A camera stands on a mast at the rear corner of our picking robot, and its 4 mm lead has to cross behind the crate to reach the other side. We need a bar to tie it to.

The bar is held at one end only, in a horizontal socket on the mast: 20.5 mm bore, 16 mm deep, with one M5 set screw 8 mm from the mouth. The lead needs support to at least 230 mm from the mouth. The crate is lifted straight up past the bar, its edge 22 mm ahead of the socket's axis, so keep clear of it.

Expect a knock of 20 N at the tip, humid air and dripping leaves. Ten a year.

With a 20.5 mm socket, standard 20 mm tube fits without any turning. It also leaves 12 mm to the crate's edge as the crate goes up. So the part is just a sawn length of 6061 tube with a 2 mm wall, clear anodised against the damp.

It is 290 mm long: 16 mm in the socket and 274 mm outside, which covers the 230 mm for the lead and leaves some over for a tie near the end.

A 20 N knock at the tip makes 20 × 0.274 = 5.5 Nm at the socket. The tube's section modulus is 464 mm³, so the stress is 12 N/mm². Solid bar would add weight for nothing. The set screw bears on the plain wall, so the bar needs no hole.

The part in build123d (millimetres):

```python
"""Cross bar, drawn upright: the end in the socket lies on z = 0, and the socket's mouth comes at z = 16."""

import math
from collections import defaultdict
from dataclasses import replace
from build123d import *

MAST_WALL = 2
BAR_D = 20
BAR_L = 290
ON = (Align.CENTER, Align.CENTER, Align.MIN)
PITCH = {2: 0.4, 2.5: 0.45, 3: 0.5, 4: 0.7, 5: 0.8, 6: 1, 8: 1.25, 16: 1.5, 22: 1.5}


def outline(points):
    """A closed outline as lines (a, b) and arcs (a, middle, b). A third number rounds that corner, or chamfers it if negative."""
    corners = []
    for before, here, after in zip(points[-1:] + points[:-1], points, points[1:] + points[:1]):
        p, size = Vector(*here[:2]), here[2] if len(here) > 2 else 0
        u, v = (Vector(*before[:2]) - p).normalized(), (Vector(*after[:2]) - p).normalized()
        half = math.radians(u.get_angle(v)) / 2
        if size > 0:
            back = size / math.tan(half)
            corners.append((p + u * back, p + (u + v).normalized() * (size / math.sin(half) - size), p + v * back))
        else:
            corners.append((p - u * size, p - v * size) if size else (p,))
    runs = []
    for corner, following in zip(corners, corners[1:] + corners[:1]):
        runs += [corner] * (len(corner) > 1) + [(corner[-1], following[0])] * ((corner[-1] - following[0]).length > 1e-6)
    return runs


def sketch(points, plane=Plane.XY):
    with BuildSketch(plane) as drawn:
        with BuildLine():
            for run in outline(points):
                Line(*run) if len(run) == 2 else ThreePointArc(*run)
        make_face()
    return drawn.sketch


def turned(profile):
    """The half section (radius, z) of a round piece."""
    return sketch(profile, Plane.XZ)


def annulus(bore, outside, z0, z1):
    return turned([(bore / 2, z0), (outside / 2, z0), (outside / 2, z1), (bore / 2, z1)])


def facing(at, way, x_dir=None):
    return Plane(origin=at, x_dir=x_dir, z_dir=way).location


def cut_holes(holes):
    kinds = defaultdict(list)
    for h in holes:
        kinds[replace(h, at=(), along=())].append(facing(h.at, h.along))
    for h, places in kinds.items():
        with Locations(*places):
            Cylinder(h.d / 2, h.thread or h.depth, align=ON, mode=Mode.SUBTRACT)
            if h.thread and not h.through:
                Cylinder((h.d - PITCH[h.d]) / 2, h.depth, align=ON, mode=Mode.SUBTRACT)
            if h.sink:
                Cone(h.sink / 2, 1, h.sink / 2 - 1, align=ON, mode=Mode.SUBTRACT)
            if h.spot:
                Cylinder(h.spot[0] / 2, h.spot[1], align=ON, mode=Mode.SUBTRACT)


bore = BAR_D - 2 * MAST_WALL
outside = BAR_D
z0 = 0
z1 = BAR_L
holes = ()

with BuildPart() as ring:
    revolve(annulus(bore, outside, z0, z1), Axis.Z)
    cut_holes(holes)

result = ring.part
```
